A scanning radar has to look out over the nose of a spraying drone. This part lifts it above the nose cover and carries its dome.

- Stands on a flat metal bracket (height 0), which has M3 threads on a 51 mm radius at 75°, 180° and 285°, and a 12 mm lead hole in the middle.
- The nose cover drops over it afterwards; its round opening is 94 mm wide, at a height of about 40 at the back and sides. At the front (0°) the nose slopes, and the opening's edge dips to a height of 16; draft leaves it 46.5 mm from the axis there.
- The radar's motor, 40 mm across, sits at a height of 70. Two M3 x 8 screws reach it from below, 12 mm either side of the axis. Its 4 mm lead comes down the middle.
- The dome's open end is 80 mm outside and 76 mm inside, and rests at a height of 64, where it is glued.
- Radar and dome weigh 0.22 kg; landings reach 3 g.
- Outdoors in sun, rain and spray. 20,000 a year.

The load is under 7 N, so sun and weather choose the material. ASA holds its colour and toughness outdoors without paint.

The shape is a hollow cone that a two-part mould releases upward and downward. It is 92 mm across at the foot and 80 at the dome's seat. Its wall grows from 2.3 mm at the foot to 3 mm just below the seat; at the lower end of the finger flutes about 1.6 mm is left. At a height of 40 the cone is about 84.5 mm across, so nearly 5 mm stays free at the back and sides of the cover's opening. At the front, where the opening's edge dips to 16, the cone is 89 mm across and 2 mm stays free. That is the gap to watch when the cover goes on. Three ears, 2.5 mm thick, take the bracket's screws and disappear under the cover.

At a height of 64 the wall steps in. That leaves a shoulder for the dome's rim and a 6 mm high lip, 75.8 mm across, that centres the dome and gives the glue its surface. The lip ends in a 2.3 mm deck at 70, which carries the motor. Its M3 x 8 screws come from inside the cone before the base goes onto the bracket. A 12 mm hole in the deck passes the lead. Four shallow flutes outside give the fingers a hold.

The part in CadQuery (millimetres):

```python
"""Radar base."""

from math import radians, tan
import cadquery as cq

LEAD_HOLE = 12
SHELL = 2.5
BRACKET_Z = 55
RADAR_DECK = 119
RADAR_D = 80
RADAR_EAR = 51
RADAR_EARS = (75, 210, 3)  # first angle, angle spanned, count

RADAR_H, RADAR_MOTOR_SCREWS = RADAR_DECK - BRACKET_Z, [(0, -12), (0, 12)]

r, foot = RADAR_D / 2, RADAR_D / 2 + 6

base = (
    cq.Workplane("XZ")
    .polyline([
        (foot - 2.3, 0),
        (foot, 0),
        (r, RADAR_H),
        (r - 2.1, RADAR_H),
        (r - 2.2, RADAR_H + 6),
        (LEAD_HOLE / 2, RADAR_H + 6),
        (LEAD_HOLE / 2, RADAR_H + 3.7),
        (r - 4.3, RADAR_H + 3.7),
        (r - 4.2, RADAR_H - 2),
        (r - 2.6, RADAR_H - 4.5),
    ])
    .close()
    .revolve(360, (0, 0, 0), (0, 1, 0))
)
# underside of the deck, where it meets the wall
base = (
    base.faces("|Z").faces(">Z[-2]")
    .edges(cq.selectors.RadiusNthSelector(-1))
    .fillet(1.1)
)

ears = (
    cq.Workplane("XY")
    .polarArray(RADAR_EAR - 1.5, *RADAR_EARS)
    .rect(11, 10)
    .extrude(SHELL)
    .edges("|Z")
    .fillet(2)
)

# finger flutes
widening = 2 * 20 * tan(radians(1))
flute = (
    cq.Workplane("XY", origin=(0, 0, RADAR_H - 22))
    .rect(4, 9)
    .workplane(offset=20)
    .rect(4 + widening, 9 + widening)
    .loft(ruled=True)
)
flutes = (
    cq.Workplane("XY")
    .polarArray(r + 2.9, 0, 360, 4)
    .eachpoint(lambda loc: flute.val().moved(loc))
)

radar_screws = (
    cq.Workplane("XY", origin=(0, 0, -1))
    .polarArray(RADAR_EAR, *RADAR_EARS)
    .circle(3.4 / 2)
    .extrude(4)
)

motor_screws = (
    cq.Workplane("XY", origin=(0, 0, RADAR_H))
    .pushPoints(RADAR_MOTOR_SCREWS)
    .circle(3.4 / 2)
    .extrude(7)
)

result = base.union(ears).cut(flutes).cut(radar_screws).cut(motor_screws)
```
